A wire saw keeps its coolant in a tank that slides out at the rear for cleaning. Design the tank's floor and long sides; the other plates exist.

- Contents: 45 L of water-based coolant with grit.
- The tank stands on a flat iron bed and leaves through an opening 430 mm wide.
- Two end plates, 400 mm wide and 250 mm high with 4 mm corner radii, close the ends 570 mm apart. A weir, 396 mm wide and 200 mm high, stands in between.
- A lid of 574 x 400 mm lies on top. Its four M5 screws stand 187 mm to each side of the middle and 20 mm from the end plates. With pump, filter and cooler it weighs about 20 kg.
- The pump hangs 214 mm below the rim.
- A chip basket hangs from the lid, 26 mm from one side's outer face.
- 30 a year.

Every seam in a tank is a possible leak, so floor, both sides and the rims for the lid are one sheet of 2 mm 304 stainless. It is cut by laser and bent four times. Its only tight welds are then those to the end plates, and the smooth floor slides on the bed.

Inside it measures 396 x 570 mm, so 45 L stand 45,000 cm³ / (39.6 x 57 cm) = 20 cm deep. With sides of 250 mm that leaves about 49 mm up to the rim, and the pump ends 34 mm above the floor.

The top edges are folded inward as lips of 24 mm. They stiffen the sides and seat the lid, and leave 15 mm free on each side in the rear opening. A wider lip would soon meet the chip basket, which passes 2 mm away.

Sheet this thin holds too few turns of thread, so four 6.4 mm holes take M5 clinch nuts.

CAD program (OpenSCAD, mm):

```openscad
// Tank shell. It stands on z = 0 with its middle on y = 0; x runs from rear to front, and the end plates close it at x = -560 and x = 10.

$fn = 96;
eps = 0.01;

SIDES = [-1, 1];  // left, right
SHEET = 2;  // also the inside radius of its bends
TANK_X = [-560, 10];
TANK_Y = 200;
TANK_HIGH = 250;
TANK_LIP = 24;
LID_SCREWS = [for (s = SIDES, x = [-540, -10]) [x, s * 187]];
CLINCH_HOLE = 6.4;  // M5

lip = TANK_Y - TANK_LIP;

// Faces +x; its own x and y are the tank's y and z.
module across(x) {
    translate([x, 0, 0]) rotate([90, 0, 90]) children();
}

module holes(points, d, z0, z1) {
    for (p = points)
        translate([p.x, p.y, z0 - eps]) cylinder(d = d, h = z1 - z0 + 2 * eps);
}

// The tank's outline, with corners of radius r about the centres of the bends.
module outline(r) {
    bend = 2 * SHEET;
    offset(r = r)
        translate([-TANK_Y + bend, bend])
            square([2 * (TANK_Y - bend), TANK_HIGH - 2 * bend]);
}

// The section of the bent sheet, open between the lips.
module folded() {
    difference() {
        outline(2 * SHEET);
        outline(SHEET);
        translate([-lip, TANK_HIGH - SHEET - eps])
            square([2 * lip, SHEET + 2 * eps]);
    }
}

difference() {
    across(TANK_X[0]) linear_extrude(TANK_X[1] - TANK_X[0]) folded();
    holes(LID_SCREWS, CLINCH_HOLE, TANK_HIGH - SHEET, TANK_HIGH);
}
```
